This part is the floor of a benchtop vacuum oven's steel case. Datum: the case's lower front left corner; x right, y back, z up.
- It closes a folded wrapper with 1.2 mm sides, 595 wide outside and 380 deep, and shows a 5 mm rim below the front panels.
- Four M5 feet, at x 26 and 526, y 23 and 347, carry 89 kg in all.
- Two cross rails 587 long lie flat on it, at y 21 to 96 and 324 to 370, and bear the chamber. Each is a top hat, hollow for 20 across, over y 73 and 347; the front one also has 11 mm windows over its foot nuts.
- A partition's foot stands at x 121 to 137, y 97 to 323.
- Chamber screws with 10.5 mm heads go in from below at x 179 and 551, y 73 and 347.
- The back cover's M4 screw enters at x 358, z 9.5.
- A 20 mm tube must reach the wrapper's right side at y 38, z 13.2.
- 2,000 a year, for a dry laboratory; no press tools of panel size.

The floor ties wrapper, rails and feet together. I laser cut it from 1.2 mm DC01 and fold it, which needs no large tool, then spot-weld it and powder coat the whole case.

The sheet can be thin because the rails carry the chamber, and the rear feet stand right under the rear rail. Between its side bends the floor is flat for 587.8, so the 587 rails lie down fully.

The side flanges are 592.6 apart outside and fit within the wrapper for welding. The front flange is the 5 mm rim. The rear one is 16 high: an M4 clinch nut 7.9 across, centred at 9.5, leaves 2.5 of sheet above it.

Four 16 mm holes let the chamber's screws and their key through. A gap of 23 in the right flange lets the tube bear on the wrapper itself. The feet screw into clinch nuts in 6.4 holes.

The model, in build123d:

```python
"""Base. Origin: the case's lower front left corner. The constants' places in z count from the bench, FOOT_H lower."""

from build123d import *

WIDTH, DEPTH, HEIGHT = 595, 380, 435
FOOT_H = 20
TOP = FOOT_H + HEIGHT
MIDDLE = FOOT_H + HEIGHT / 2
CASE_T = 1.2
CORNER_GAP = 0.25  # between flanges that meet
RIM = 5
FLANGE, FLANGE_HOLE = 16, 9.5  # hidden flanges and their screw line
FLOOR = FOOT_H + CASE_T
FOOT_XS, FOOT_YS = (26, 526), (23, 347)
BEARER_YS = (73, FOOT_YS[1])
RAIL_T = 2
PARTITION_X, PARTITION_FLANGE = 137, 32  # its hot face and its rear flange
REAR_SPLIT = PARTITION_X - PARTITION_FLANGE / 2
REAR_SCREW_ZS = (MIDDLE - 178, MIDDLE, MIDDLE + 178)
BACK_X = (REAR_SPLIT + WIDTH) / 2
BACK_SCREWS = [(x, z) for x in (REAR_SPLIT + 7, WIDTH - FLANGE_HOLE) for z in REAR_SCREW_ZS] + [(BACK_X, TOP - FLANGE_HOLE), (BACK_X, FOOT_H + FLANGE_HOLE)]
BASE_NUTS = BACK_SCREWS[7:]
DUCT_D = 20
CASE_GLAND = (38, FLOOR + RAIL_T + DUCT_D / 2)  # (y, z) where the tube meets the wrapper's right side
KEY_ACCESS = 16
CX = 365
SUPPORT_FOOT_X = 186
CLINCH = {3: (4.2, 6.3, 1.5), 4: (5.4, 7.9, 2), 5: (6.4, 8.7, 2), 6: (8.7, 11, 4)}  # hole, body, height
LOW = (Align.CENTER, Align.CENTER, Align.MIN)
CUT = Mode.SUBTRACT


def outline(*points):
    return Face(Wire.make_polygon([(u, v, 0) for u, v in points]))


def bent(t, *points):
    """Section of folded sheet, inner radius t. The points follow one face; the metal lies to their left."""
    path = [Vector(*p) for p in points]
    ways = [(b - a).normalized() for a, b in zip(path, path[1:])]
    lefts = [Vector(-w.Y, w.X) for w in ways]
    edges = [Edge.make_line(path[0], path[0] + lefts[0] * t), Edge.make_line(path[-1], path[-1] + lefts[-1] * t)]
    for depth in (0, t):
        last = path[0] + lefts[0] * depth
        for corner, a, b in zip(path[1:], lefts, lefts[1:]):
            reach = 2 * t if a.cross(b).Z > 0 else -t
            centre = corner + (a + b) * (reach / (1 + a.dot(b)))
            start, mid, end = (centre + n * (depth - reach) for n in (a, (a + b).normalized(), b))
            edges += [Edge.make_line(last, start), Edge.make_three_point_arc(start, mid, end)]
            last = end
        edges.append(Edge.make_line(last, path[-1] + lefts[-1] * depth))
    return Face(Wire.combine(edges)[0])


def flange(length, high, t, lip=0, wings=0, overlap=0, mitre=False):
    """Edge flange along X on a sheet that lies on z = 0 toward +y. lip: a return. To close a corner, the leg runs on by wings, or leg and bend by overlap."""
    with BuildPart() as part:
        path = [(lip, high)] * bool(lip) + [(0, high), (0, 0), (3 * t, 0)]
        extrude(Plane.YZ * bent(t, *path), length / 2 + overlap, both=True)
        if wings:
            with Locations((0, t / 2, 2 * t + CORNER_GAP)):
                Box(length + 2 * wings, t, high - 2 * t - CORNER_GAP - bool(lip) * (2 * t + CORNER_GAP), align=LOW)
        if overlap:
            with Locations((0, 2.5 * t)), GridLocations(length + overlap, 0, 2, 1):
                Box(overlap, t, t, align=LOW, mode=CUT)
        if mitre:
            for s in (-1, 1):
                extrude(Plane.XZ * outline((s * length / 2, 2 * t), (s * length, 2 * t), (s * length, high), (s * (length / 2 - high + 2 * t), high)), t, both=True, mode=CUT)
    return part.part


def between_bends(size, t):
    return size - 4 * t - 2 * CORNER_GAP


def about(centre, *points):
    return [(u - centre[0], v - centre[1]) for u, v in points]


t = CASE_T
with BuildPart() as base:
    with Locations((WIDTH / 2, DEPTH / 2)):
        Box(WIDTH - 6 * t, DEPTH - 4 * t, t, align=LOW)
    for y, turn, high in ((0, 0, RIM), (DEPTH, 180, FLANGE)):
        with Locations(Location((WIDTH / 2, y, 0), turn)):
            add(flange(WIDTH - 6 * t, high, t, overlap=3 * t - CORNER_GAP, mitre=True))
    with Locations(Location((t, DEPTH / 2, 0), -90), Location((WIDTH - t, DEPTH / 2, 0), 90)):
        add(flange(between_bends(DEPTH, t), FLANGE, t))  # spot-welded inside the wrapper
    with BuildSketch():
        with Locations(*[(x, y) for x in FOOT_XS for y in FOOT_YS]):
            Circle(CLINCH[5][0] / 2)
        with Locations(*[(CX + s * SUPPORT_FOOT_X, y) for s in (-1, 1) for y in BEARER_YS]):
            Circle(KEY_ACCESS / 2)  # way in to the chamber's screws
    extrude(amount=t, mode=CUT)
    with BuildSketch(Plane.YZ.offset(WIDTH - t)):
        with Locations(*about((0, FOOT_H), CASE_GLAND)):
            Rectangle(DUCT_D + 3, 2 * FLANGE)  # the tube bears on the wrapper
    extrude(amount=-3 * t, mode=CUT)
    with BuildSketch(Plane.XZ.offset(-DEPTH)):
        with Locations(*about((0, FOOT_H), *BASE_NUTS)):
            Circle(CLINCH[4][0] / 2)
    extrude(amount=t, mode=CUT)

result = base.part
```
